The part closes a crossed roller bearing from the front and holds the shaft seal of a gear reducer's output. Take the split with the other half-ring as zero. There, 6 × 5.8 mm rollers on an 80 mm circle bear on it at 45°, and their preload also centres it. The inner ring is 79 mm across beside them. The mating half is 112 mm across, and an O-ring in its face, in a groove 2 mm wide on a mean diameter of 93.5 mm, seals the split against this part. Twenty M4 cap screws on a 103 mm circle, with heads 7 mm wide and 4 mm high, clamp both halves: sixteen evenly spaced, and four midway between neighbours at 90° steps. They are cut for a grip of 8.5 mm in this part. The seal is 91 mm outside and 6 mm wide. A moving link sweeps past at 14.5 mm and must touch nothing. The worst roller presses with 1.3 kN. Dust and oil mist surround the joint, and 3,000 parts are made yearly.

Everything has to fit under the link at 14.5 mm. The screws' ledge lies at 8.5 mm, so their heads end at 12.5 mm, and the rim round the seal ends at 13.5 mm.

That rim is 95 mm outside, which clears the 7 mm heads by 0.5 mm and leaves 2 mm of wall round the 91 mm seal. The seal rests on a step at 7 mm and sits 0.5 mm below the rim's edge. Countersinks under the heads clear their fillets.

The race is a 45° flank with a relief at its apex for the wheel. The worst roller presses on it with about 1,860 MPa, so the ring is 100Cr6: forged, turned and drilled, then induction hardened at the race and ground. It has no pilot, because the preloaded rollers centre it and a second fit would work against them.

The model, in FreeCAD:

```python
"""Front outer ring. Upper half of the bearing's outer ring, with the rim that holds the seal. Origin: the split."""

import math
import FreeCAD as App
import Part
from FreeCAD import Vector

EDGE = 0.5  # chamfer of outer edges and lead-ins
BREAK = 0.3  # chamfer of small edges
ROOT_R = 0.5  # inside corners of hardened pieces
BARREL_D = 112
RIM_PCD, RIM_THREAD, RIM_HOLE_D = 103, 4, 4.5
MAIN_SCREWS, CLOSING_SCREWS = 16, 4
MAIN_ANGLE = -7.3
CLOSING_ANGLE = MAIN_ANGLE - 180 / MAIN_SCREWS
ROLLER_D = 6
ROLLER_PCD = 80
VEE = ROLLER_D / math.sqrt(2)  # from the roller circle to the apex of each 90 degree groove
OUTER_LAND_D = 81
RELIEF_W, RELIEF_DEPTH = 1, 0.3  # room for the grinding wheel at the apexes
FRONT_T = 8.5
RIM_D, RIM_H = 95, 5
SEAL_OD = 91
SEAL_W = 6
SEAL_SUNK = 0.5
SEAL_SEAT = FRONT_T + RIM_H - SEAL_SUNK - SEAL_W
UNDER_HEAD = {4: 4.8, 8: 9.4}  # countersinks that clear the fillet under an ISO 4762 head


def section(*corners):
    """Half section of a turned piece, from corners (diameter, z), or (diameter, z, chamfer), or (diameter, z, -radius).

    Corners with a chamfer or a radius are square."""
    points = [Vector(d / 2, 0, z) for d, z, *_ in corners]
    edges, ends = [], []
    for i, (d, z, *edge) in enumerate(corners):
        corner = points[i]
        start = end = corner
        if edge:
            size = abs(edge[0])
            start = corner + (points[i - 1] - corner).normalize() * size
            end = corner + (points[(i + 1) % len(points)] - corner).normalize() * size
        if ends:
            edges.append(Part.LineSegment(ends[-1][1], start).toShape())
        ends.append((start, end))
        if edge and edge[0] > 0:
            edges.append(Part.LineSegment(start, end).toShape())
        elif edge:
            centre = start + end - corner
            middle = centre + (corner - centre) * (1 / math.sqrt(2))
            edges.append(Part.Arc(start, middle, end).toShape())
    edges.append(Part.LineSegment(ends[-1][1], ends[0][0]).toShape())
    return Part.Face(Part.Wire(edges))


def outer_race(z, way):
    """One flank of the outer groove, from the bore to the split at z, with its half of the relief; way: the side that the ring lies on."""
    apex = ROLLER_PCD + 2 * VEE
    return [(OUTER_LAND_D, z + way * (apex - OUTER_LAND_D) / 2), (apex - RELIEF_W, z + way * RELIEF_W / 2),
            (apex + 2 * RELIEF_DEPTH, z + way * RELIEF_W / 2), (apex + 2 * RELIEF_DEPTH, z)]


top = FRONT_T + RIM_H
ring = section(
    (BARREL_D, 0, BREAK), (BARREL_D, FRONT_T, EDGE), (RIM_D, FRONT_T, -ROOT_R), (RIM_D, top, BREAK), (SEAL_OD, top, BREAK), (SEAL_OD, SEAL_SEAT, -ROOT_R),
    (OUTER_LAND_D, SEAL_SEAT, BREAK), *outer_race(0, 1)).revolve(Vector(0, 0, 0), Vector(0, 0, 1), 360)

hole_r, sink_r = RIM_HOLE_D / 2, UNDER_HEAD[RIM_THREAD] / 2
sink_z = FRONT_T - (sink_r - hole_r)  # 90 degree countersink
hole = Part.makeCylinder(hole_r, sink_z + 1, Vector(0, 0, -1)).fuse(
    Part.makeCone(hole_r, sink_r, FRONT_T - sink_z, Vector(0, 0, sink_z)))
holes = []
for count, first in ((MAIN_SCREWS, MAIN_ANGLE), (CLOSING_SCREWS, CLOSING_ANGLE)):
    for i in range(count):
        angle = math.radians(first + i * 360 / count)
        holes.append(hole.translated(Vector(math.cos(angle), math.sin(angle), 0) * (RIM_PCD / 2)))

result = ring.cut(holes)
Part.show(result)
```
